One of these insulates each end of a motor's stator stack from its windings; 16,000 a year, identical at both ends. From the stack's end face outward: the stack has twelve teeth, 11 mm wide, flat slot floors 58 mm from the axis and 3 mm holes behind the teeth at 62.5 mm radius. Slot liners, 0.25 mm thick, stand out 2.6 mm and must not creep out. The coils, of 0.85 mm wire wound under tension, fill each tooth from 36.7 to 57.5 mm radius and build up 2.8 mm at the inner end and 8.4 at the outer. At one end a circuit board, 131 mm across, rests 14.5 mm above the stack, soldered to 24 pins of 1.6 mm, knurled near the foot, at 61.5 mm from the axis and 6.5 to each side of every tooth's centre line. The shell's bore is 132 mm at its tightest. The winding may reach 150 °C, and resin is poured round everything later.

PPS-GF40 stays stiff at winding temperature and fills thin walls, and a mould makes all these features in one shot.

The plate is 2.8 mm thick, so the liners end just inside it. The outer wall overhangs the slot floor by 0.4 mm and covers the liners' ends, which traps them.

Each tooth has a saddle with 1.2 mm rounded edges, so the wire does not bend over a sharp corner. The saddle tops out at 4 mm. An inner cheek 8 mm high contains 4 + 2.8 mm of coil, and an outer wall 14.5 mm high contains 4 + 8.4 and carries the board.

Four pegs, 3.05 mm in 3 mm holes, press in. They are diamond-shaped and tight only along the rim, so the ring centres itself however much it has shrunk. Posts with 1.59 mm holes grip the pins, whose knurls bite into them, and a notch beside each lets the wire's end out through the wall.

The model, in build123d:

```python
"""End ring."""

import functools
import math
from build123d import *

LEAD_IN = 0.5
TEETH = 12
AIR_BORE_D, TOOTH_W, TIP_X, TOOTH_X, YOKE_X, SLOT_MOUTH = 66, 11, 33.6, 36, 58, 2.6
PEG_X = 62.5
PEG_D = 3.05
PEG_L = 3
PEGS = 4
PEG_DIAMOND = (2.2, 4.4)  # pegs are tight only along the rim, so an end ring centres itself however it has shrunk
COIL_FROM = 36.7
COIL_TO = 57.5
END_RING_D, END_RING_T, SADDLE_R, CHEEK_T, CHEEK_PLAY = 130, 2.8, 1.2, 2, 0.1
SADDLE_H = END_RING_T + SADDLE_R
INNER_CHEEK, WALL_H = (15.4, 8), 14.5  # width, height; the outer wall carries the board
POST_X = 61.5
POST_Y = 6.5
POST_D = 4.4
POST_H = 10.5
PIN_SUNK = 6.5
PIN_HOLE_D = 1.59


def tan(degrees):
    return math.tan(math.radians(degrees))


def polar(radius, degrees):
    return radius * math.cos(math.radians(degrees)), radius * math.sin(math.radians(degrees))


def turned(x, y, degrees):
    return polar(math.hypot(x, y), math.degrees(math.atan2(y, x)) + degrees)


TOOTH_ANGLES = [360 / TEETH * (k + 0.5) for k in range(TEETH)]


def outline(corners):
    """A closed sketch through corners (x, y) or (x, y, radius)."""
    with BuildSketch() as sketch:
        Polygon(*[corner[:2] for corner in corners], align=None)
        for x, y, *radius in corners:
            if radius and radius[0]:
                fillet(sketch.vertices().sort_by_distance((x, y, 0))[0], radius[0])
    return sketch.sketch


def section(corners):
    """A half section through corners (r, z) or (r, z, radius), to be revolved about Z."""
    return Plane.XZ * outline(corners)


def slot_side(x, gap):
    """Half the width of a tooth's share at x, less half a gap to its neighbour."""
    return x * tan(180 / TEETH) - gap / 2 / math.cos(math.pi / TEETH)


def tooth_side():
    """One flank of a T-shaped tooth, from inside the bore to the yoke."""
    start = AIR_BORE_D / 2 - 2
    return [(start, slot_side(start, SLOT_MOUTH)), (TIP_X, slot_side(TIP_X, SLOT_MOUTH)), (TOOTH_X, TOOTH_W / 2), (YOKE_X, TOOTH_W / 2)]


WALL_X = COIL_TO + CHEEK_PLAY


@functools.cache
def make_end_ring():
    """Insulates one end of the stack, and overhangs the liners, which it traps. z = 0 lies on the stack."""
    cheek_x, (cheek_w, cheek_h) = COIL_FROM - CHEEK_PLAY - CHEEK_T / 2, INNER_CHEEK
    top = Plane.XY.offset(END_RING_T)
    with BuildPart() as end_ring:
        # a plate with the stack's slots, and its pegs
        with BuildSketch():
            Circle(END_RING_D / 2)
            RegularPolygon(YOKE_X, TEETH, major_radius=False, mode=Mode.SUBTRACT)
            with PolarLocations(0, TEETH, TOOTH_ANGLES[0]):
                Polygon(*[(x, -y) for x, y in tooth_side()], *reversed(tooth_side()), align=None)
            RegularPolygon(cheek_x - CHEEK_T / 2, TEETH, major_radius=False, mode=Mode.SUBTRACT)
        extrude(amount=END_RING_T)
        with BuildPart(mode=Mode.PRIVATE) as peg:
            r, (x, y) = PEG_D / 2, (size / 2 for size in PEG_DIAMOND)
            revolve(section([(0, 0), (r, 0), (r, LEAD_IN - PEG_L), (r - LEAD_IN, -PEG_L), (0, -PEG_L)]), Axis.Z)
            extrude(outline([(x, 0), (0, y), (-x, 0), (0, -y)]), PEG_L, dir=(0, 0, -1), mode=Mode.INTERSECT)
        with PolarLocations(PEG_X, PEGS, TOOTH_ANGLES[0]):
            add(peg.part)
        # outer wall
        with BuildSketch(top):
            RegularPolygon(WALL_X + CHEEK_T, TEETH, major_radius=False)
            RegularPolygon(WALL_X, TEETH, major_radius=False, mode=Mode.SUBTRACT)
        extrude(amount=WALL_H - END_RING_T, taper=1)
        # on each tooth a saddle for the coil and an inner cheek
        with BuildPart(mode=Mode.PRIVATE) as tooth:
            half = TOOTH_W / 2
            extrude(Plane.YZ.offset(cheek_x) * outline([(-half, 0), (half, 0), (half, SADDLE_H, SADDLE_R), (-half, SADDLE_H, SADDLE_R)]), YOKE_X - cheek_x)
            with BuildSketch(top):
                with Locations((cheek_x, 0)):
                    RectangleRounded(CHEEK_T, cheek_w, 0.6)
            extrude(amount=cheek_h - END_RING_T, taper=1)
        with PolarLocations(0, TEETH, TOOTH_ANGLES[0]):
            add(tooth.part)
        # terminal posts, and a notch for each end of a coil's wire
        with Locations(*[(x, y, END_RING_T) for x, y in terminal_places()]):
            Cone(POST_D / 2, POST_D / 2 - 0.15, POST_H - END_RING_T, align=(Align.CENTER, Align.CENTER, Align.MIN))
        with Locations(*[(x, y, POST_H) for x, y in terminal_places()]):
            Hole(PIN_HOLE_D / 2, PIN_SUNK)
        with BuildPart(mode=Mode.PRIVATE) as notches:
            with BuildSketch(Plane.YZ.offset(COIL_TO)):
                with Locations((POST_Y, POST_H), (-POST_Y, POST_H)):
                    Trapezoid(2.4, WALL_H - POST_H + 1, 85, rotation=180, align=(Align.CENTER, Align.MAX))
            extrude(amount=CHEEK_T + 2 * CHEEK_PLAY)
        with PolarLocations(0, TEETH, TOOTH_ANGLES[0]):
            add(notches.part, mode=Mode.SUBTRACT)
    return end_ring.part


def terminal_places():
    """Start and end of each coil, tooth by tooth."""
    return [turned(POST_X, side * POST_Y, angle) for angle in TOOTH_ANGLES for side in (-1, 1)]


result = make_end_ring()
```
